Each long side of a robot cell's cabinet has an opening for service, closed by this removable panel. Datum: the opening's lower front corner; x to the rear, z up.

- Opening 955 × 714 in a 2 mm shell. Its upper front corner is cut off from (0, 568) to (174, 714). The panel lies flush with the shell: behind it, the frame's front post and a stop welded along the opening's rear edge lie against the shell's inner face, and keep it from being pushed in.
- Two tabs are welded behind its lower edge and stand inside the sill, so it tilts out at the top.
- Two quarter-turn locks: 22.5 hole with flats 20.2 apart. Their cams reach 62 and must lap the shell's upper edge by 10.
- Two snap-in grips for 2 mm sheet, cut-out 92 × 43.
- One person lifts it off: 12 kg at most.
- Bare hands hold its rim.
- The same piece should serve on both sides.
- 40 a year, for 20 cells.

A flat sheet without flanges has no left or right, so one drawing serves both sides. It is laser-cut from 2 mm DC01, the shell's own thickness, so it lies flush and suits the grips. It weighs about 10 kg; 3 mm would weigh 15 kg and break the limit.

The outline follows the opening with a 3 mm gap all round: 949 × 708 mm, with the corner cut parallel to the shell's. The gap lets the panel tilt out over its tabs.

The locks' holes lie at height 663, 51 mm below the opening's upper edge, so a 62 mm cam laps the shell by 11 mm. They are 669 mm apart, at x 225 and 894. Flats in the holes keep the locks from turning with the key. The grips lie between them at the same height, at x 365 and 755, near the edge that comes out first.

Corners have R2, and the outer edges are broken 0.3 mm on both faces for hands and paint.

CAD program (OpenSCAD, mm):

```openscad
// Side panel, drawn flat: x to the rear, y up. The opening's lower front corner lies at (-830, 215).

$fn = 96;

EDGE_BREAK = 0.3;  // on the cut edges that a hand meets, of sheets too large or too limp for the tumbler
SHEET = 2;
CONSOLE_SLOPE = 40;
SIDE_PANEL = [-827, 122, 218, 926];  // x0, x1, z0, z1
SIDE_PANEL_CUT = 172;
SIDE_LOCKS = [-605, 64];
SIDE_HANDLES = [-465, -75];
SIDE_FITTINGS_AT = 878;
HANDLE_HOLE = [92, 43];
LOCK_HOLE = 22.5;
LOCK_FLATS = 20.2;
CORNER = 2;
HANDLE_CORNER = 1;
eps = 0.01;


module side_panel_outline(inset = 0) {
    x0 = SIDE_PANEL[0];
    x1 = SIDE_PANEL[1];
    z0 = SIDE_PANEL[2];
    z1 = SIDE_PANEL[3];
    drop = SIDE_PANEL_CUT * tan(CONSOLE_SLOPE);
    offset(r = CORNER - inset)
        offset(delta = -CORNER)
            polygon([[x0, z0], [x1, z0], [x1, z1], [x0 + SIDE_PANEL_CUT, z1], [x0, z1 - drop]]);
}

// the usual cut-out of a quarter-turn lock, which keeps it from turning
module lock_hole() {
    intersection() {
        circle(d = LOCK_HOLE);
        square(LOCK_FLATS, center = true);
    }
}

module handle_hole() {
    offset(r = HANDLE_CORNER)
        offset(delta = -HANDLE_CORNER)
            square(HANDLE_HOLE, center = true);
}

// the outline's edges are broken on both faces
module sheet(edge) {
    hull() {
        linear_extrude(SHEET)
            side_panel_outline(edge);
        translate([0, 0, edge])
            linear_extrude(SHEET - 2 * edge)
                side_panel_outline();
    }
}

difference() {
    sheet(EDGE_BREAK);
    translate([0, 0, -eps])
        linear_extrude(SHEET + 2 * eps) {
            for (x = SIDE_LOCKS)
                translate([x, SIDE_FITTINGS_AT])
                    lock_hole();
            for (x = SIDE_HANDLES)
                translate([x, SIDE_FITTINGS_AT])
                    handle_hole();
        }
}
```
